A fixed tilt shaft lies in a half-round seat, and this part closes that seat from the glass side. Measure from the shaft's axis.

The joint is a vertical plane through the axis, against a block 40 mm wide that reaches 42 mm below the axis and further up. The shaft's neck is 27.9 mm in diameter and 41 mm long. Two M16 bolts come through the block 26 mm above and below the axis and stand 22 mm out of the joint. No nut can be reached behind.

This part must also keep the shaft from turning: bearing friction puts up to 48 N m on it. The neck has a hole of 9.5 mm, 10 mm deep, that faces this part. The shaft pulls down with 21 kN, shared with the block. A carrier swings past, so stay within 55 mm of the axis. Yearly need: 80.

With no access behind, the cap has to be its own nut. That sets its thickness: 25 mm of S355 takes the bolts' 22 mm as thread, about 1.4 diameters. It is sawn from flat bar to 40 x 84 mm, and its seat is milled.

The half seat is 28 mm in diameter, 0.1 mm over the neck, so the cap seats face to face on the block. The bolts then clamp steel on steel, and friction in the joint carries the cap's share of the load.

Behind the seat 11 mm of metal remains. A hole reamed to 7.97 mm goes through it on the axis and grips an 8 mm dowel, which reaches 9 mm into the shaft's hole. The 48 N m makes 3.4 kN at the neck's surface, about 68 MPa of shear in the dowel. The corners lie 49 mm from the axis, inside the carrier's swing.

The model, in CadQuery:

```python
"""Tilt cap. Seats face to face on its block.

The origin is on the shaft's axis, in the joint: X toward the glass, Y up, Z along the shaft.
"""

import cadquery as cq

DOWEL_SEAT = 7.97
BLOCK_W = 40
BLOCK_END = 42
BLOCK_BOLTS = 26
TILT_CAP_T = 25
SIDES = (-1, 1)

CLAMP_BORE = 28

block = cq.Workplane("XY").box(
    TILT_CAP_T, 2 * BLOCK_END, BLOCK_W, centered=(False, True, True)
)
bore = cq.Workplane("XY").circle(CLAMP_BORE / 2).extrude(BLOCK_W, both=True)
dowel = cq.Workplane("YZ").circle(DOWEL_SEAT / 2).extrude(TILT_CAP_T)
bolts = (
    cq.Workplane("YZ")
    .pushPoints([(s * BLOCK_BOLTS, 0) for s in SIDES])
    .circle(16 / 2)
    .extrude(2 * TILT_CAP_T)
)

result = block.cut(bore).cut(dowel).cut(bolts)
```
